Each robot arm has a push-pull rod with a needle bearing in either eye. The pin you design fastens an eye to its lever. Distances are from the lever's face.

- Lever: 10 mm thick, Ø8 reamed hole; an M6 flange lock nut, 7.3 high, sits behind it.
- Spacer ring on the face: bore 8.1, Ø18, 1.1 thick.
- Rod: from 2.3 to 17.7 mm. Its drawn cup bearing, 15 long, has no inner ring and runs directly on Ø10.
- Thrust washers 10x18x1 on both sides of the rod, each with 0.2 mm of play.
- Load across the pin at the rod's middle, 10 mm out: 0.53 kN in work with 5 kg, 1.84 kN at the drive's peak near full stretch and about as much with the arm folded up, 2.2 kN when the arm hits its stop. It reverses, and the eye rocks to and fro.
- Tightened from the rod's side while a spanner holds the nut.
- 400 a year, two per arm.

With no inner ring, the needles roll on the pin itself. It therefore needs a hard, ground track over a tough core: 16MnCr5, turned, case-hardened round the raceway and ground. Thread and key socket stay soft.

The Ø10 raceway ends in a shoulder 1.1 mm from the lever and clamps the spacer ring against it. A Ø8 shank then runs 9 mm into the 10 mm lever, so the nut pulls on the lever and not on the shank's end.

When the arm hits its stop, the load bends the pin with 2.2 × 10 = 22 N m at the lever's face. There the shank offers 50 mm³ and sees 440 MPa, which the core bears. The M6 thread begins behind the shank and carries only the clamping pull.

In work the load reverses, and bends the corner between shank and shoulder, 8.9 mm from the load, to and fro. Turned sharp, with 0.05 mm left by the tool, that corner would about triple the stress, to over 900 MPa at the drive's peak. So it has a 0.2 mm radius, and the spacer's designer is asked for a 0.3 mm chamfer at both ends of the bore, to clear it whichever way round the spacer lies. Even with the radius the corner about doubles the stress. At 0.53 kN the shank sees 94 MPa and the corner some 190, against about 400 that the core bears without end. At 1.84 kN they see 330 and some 650: the pin stands that now and then, but not at every stroke, so the drive's peak must stay rare both near full stretch and with the arm folded up.

At the other end a Ø18 flange, 18.9 mm out, backs the thrust washer and sets the 0.2 mm of play a side. A 4 mm hex socket drives it.

CAD program (build123d, mm):

```python
"""Drive pin."""

import math
from typing import NamedTuple
from build123d import *

DOWN = (0, 0, -1)
PITCH = {2.5: 0.45, 3: 0.5, 4: 0.7, 5: 0.8, 6: 1, 8: 1.25, 25: 1.5}  # M25 is a fine thread
TAP_DRILL = {2.5: 2.05, 3: 2.5, 4: 3.3, 5: 4.2, 6: 5, 8: 6.8}
CLEARANCE = {2.5: 2.9, 3: 3.4, 4: 4.5, 5: 5.5, 6: 6.6, 8: 9}
COUNTERBORE = {2.5: 5, 3: 6, 4: 8, 6: 11, 8: 16}
DRILL_POINT = 140
RUN_OUT = 2.5  # pitches that the drill goes past a blind thread
REAMING, REAM_RUN_OUT = 0.2, 1.5
GUIDE_D = 8
GUIDE_LEAD = 0.2


class Holes(NamedTuple):
    """A pattern of like holes: their mouths, the way into the metal, and the depth of the full diameter."""
    kind: str
    size: float
    depth: float
    at: list
    way: tuple = DOWN
    through: bool = True
    sink: float = 0
    guide: float = 0
    lip: float = 0  # chamfer on a counterbore's edge

    @property
    def d(self):
        return CLEARANCE[self.size] if self.kind == "clear" else self.size

    @property
    def drill(self):
        if self.kind == "tap":
            return TAP_DRILL[self.size]
        return round(self.size - REAMING, 1) if self.kind == "ream" else self.d

    @property
    def drilled(self):
        return self.depth + (0 if self.through else RUN_OUT * PITCH[self.size] if self.kind == "tap" else REAM_RUN_OUT)

    @property
    def point(self):
        return self.drill / 2 / math.tan(math.radians(DRILL_POINT / 2))

    def seats(self, lift=0):
        """Where the screws' heads bear."""
        way = Vector(self.way)
        return [Plane(Vector(p) + way * (self.sink - lift), z_dir=-way).location for p in self.at]

    def threads(self):
        along = lambda p, depth: list(Vector(p) + Vector(self.way) * depth)
        return [{"male": False, "d": self.size, "pitch": PITCH[self.size], "from": along(p, self.guide), "to": along(p, self.depth)}
                for p in self.at if self.kind == "tap"]


def plain(d, depth, at, way=DOWN, through=True):
    return Holes("plain", d, depth, at, way, through)


LEAD, SMALL_LEAD = 0.5, 0.3  # lead-in of seats and spigots, and of thin ones
FIT = 0.04  # play of a slip fit, off the shaft


class Bearing(NamedTuple):
    bore: float
    outside: float
    width: float
    flange: float = 0
    lip: float = 0
    grip: float = 0  # off the middle of its seat's tolerance

    @property
    def seat(self):
        return round(self.outside - self.grip, 3)


ROD_BEARING = Bearing(GUIDE_D, 16, 5, 18, 1.1, grip=0.015)  # F688ZZ
ROD_MIDDLE_BEARING = ROD_BEARING._replace(width=4, flange=0, lip=0)  # 618/8; both ball bearings sit on the arm's other rod pins, and only lend lengths here
DRIVE_BEARING = Bearing(10, 14, 15, grip=0.025)  # drawn cup needle bearing HK1015, whose seat is R6
PIN_HEAD, PIN_HEAD_H, PIN_KEY, PIN_KEY_DEPTH = 13, 5.5, 4, 3
PIN_THREAD = 6
PIN_RELIEF_W = 1.6
PIN_RELIEF_D = 4.6
DRIVE_PIN_IN, DRIVE_PIN_TIP = 9, 19.5
COLLAR_T = 1.2
PIN_L = COLLAR_T + 2 * (ROD_BEARING.width + ROD_MIDDLE_BEARING.width)
PIN_TOP = PIN_L + PIN_HEAD_H
PIN_SOCKET = plain(PIN_KEY + 0.1, PIN_KEY_DEPTH, [(0, 0, PIN_TOP)], through=False)
THRUST_D, DRIVE_FLANGE_T, DRIVE_HEAD_R = 18, 1.2, 0.5
DRIVE_SHANK_R = 0.2  # in the corner between shank and shoulder, against fatigue; a 0.3 chamfer in the spacer's bore clears it
THRUST_T, END_PLAY = 1, 0.2  # a thrust washer on each side of the drive rod
RACEWAY_D, RACEWAY_RELIEF_W, RACEWAY_RELIEF_D = DRIVE_BEARING.bore - FIT / 4, 0.8, 9.4
ROD_GAP = COLLAR_T + ROD_BEARING.lip
ROD_T = 15.4
DRIVE_COLLAR_T, DRIVE_PIN_L = ROD_GAP - END_PLAY - THRUST_T, ROD_GAP + ROD_T + END_PLAY + THRUST_T


def cut_holes(*patterns):
    """Drills, counterbores, taps or reams each pattern in the part that is being built."""
    for h in patterns:
        half = [(0, 0), (h.d / 2, 0), (h.d / 2, -h.depth), (0, -h.depth)]
        if h.sink:
            r = COUNTERBORE[h.size] / 2
            half[1:2] = dict.fromkeys([(r + h.lip, 0), (r, -h.lip), (r, -h.sink), (h.d / 2, -h.sink)])
        if h.guide:
            half[1:2] = dict.fromkeys([(GUIDE_D / 2 + GUIDE_LEAD, 0), (GUIDE_D / 2, -GUIDE_LEAD), (GUIDE_D / 2, -h.guide), (h.d / 2, -h.guide)])
        if not h.through:
            half[-1:] = [(h.drill / 2, -h.depth), (h.drill / 2, -h.drilled), (0, -h.drilled - h.point)]
        tool = Solid.revolve(Face(Wire.make_polygon([(r, 0, z) for r, z in half])), 360, Axis.Z)
        with Locations(*h.seats(h.sink)):
            add(tool, mode=Mode.SUBTRACT)


def chamfered(*corners):
    """The points of a half section (r, z); a third figure chamfers that corner."""
    points = []
    for before, corner, after in zip(corners[-1:] + corners[:-1], corners, corners[1:] + corners[:1]):
        here = Vector(corner[:2])
        ends = [here + (Vector(p[:2]) - here).normalized() * corner[2] for p in (before, after)] if len(corner) > 2 else [here]
        points += [(p.X, p.Y) for p in ends]
    return points


def section(points):
    """A half section, ready to be revolved about Z."""
    with BuildSketch(Plane.XZ) as half:
        Polygon(*points, align=None)
    return half.sketch


def band(r0, r1, z0, z1):
    return section([(r0, z0), (r1, z0), (r1, z1), (r0, z1)])


PIN_R = (GUIDE_D - FIT / 2) / 2


def pin_section(shank, tip, *between):
    """Thread and shank, the corners between, and the head."""
    return chamfered((0, -tip), (PIN_THREAD / 2, -tip, 0.6), (PIN_THREAD / 2, -shank), (PIN_R, -shank, GUIDE_LEAD), *between,
                     (PIN_HEAD / 2, PIN_TOP, LEAD), (0, PIN_TOP))


DRIVE_PIN_SECTION = pin_section(DRIVE_PIN_IN, DRIVE_PIN_TIP, (PIN_R, DRIVE_COLLAR_T), (RACEWAY_D / 2, DRIVE_COLLAR_T, GUIDE_LEAD),
                                (RACEWAY_D / 2, DRIVE_PIN_L), (THRUST_D / 2, DRIVE_PIN_L),
                                (THRUST_D / 2, DRIVE_PIN_L + DRIVE_FLANGE_T, SMALL_LEAD), (PIN_HEAD / 2, DRIVE_PIN_L + DRIVE_FLANGE_T))


def eye_pin(points, shank):
    """z = 0 lies on the link; the shank counts into it."""
    with BuildPart() as p:
        revolve(section(points), Axis.Z)
        revolve(band(PIN_RELIEF_D / 2, PIN_HEAD, -shank - PIN_RELIEF_W, -shank), Axis.Z, mode=Mode.SUBTRACT)
        cut_holes(PIN_SOCKET)
        with BuildSketch(Plane.XY.offset(PIN_TOP)):
            RegularPolygon(PIN_KEY / 2, 6, major_radius=False)
        extrude(amount=-PIN_KEY_DEPTH, mode=Mode.SUBTRACT)
    return p.part


with BuildPart() as p:
    add(eye_pin(DRIVE_PIN_SECTION, DRIVE_PIN_IN))
    fillet(p.edges().sort_by_distance((0, PIN_HEAD / 2, DRIVE_PIN_L + DRIVE_FLANGE_T))[0], DRIVE_HEAD_R)
    fillet(p.edges().sort_by_distance((0, PIN_R, DRIVE_COLLAR_T))[0], DRIVE_SHANK_R)
    revolve(band(RACEWAY_RELIEF_D / 2, PIN_HEAD, DRIVE_PIN_L - RACEWAY_RELIEF_W, DRIVE_PIN_L), Axis.Z, mode=Mode.SUBTRACT)

result = p.part
```
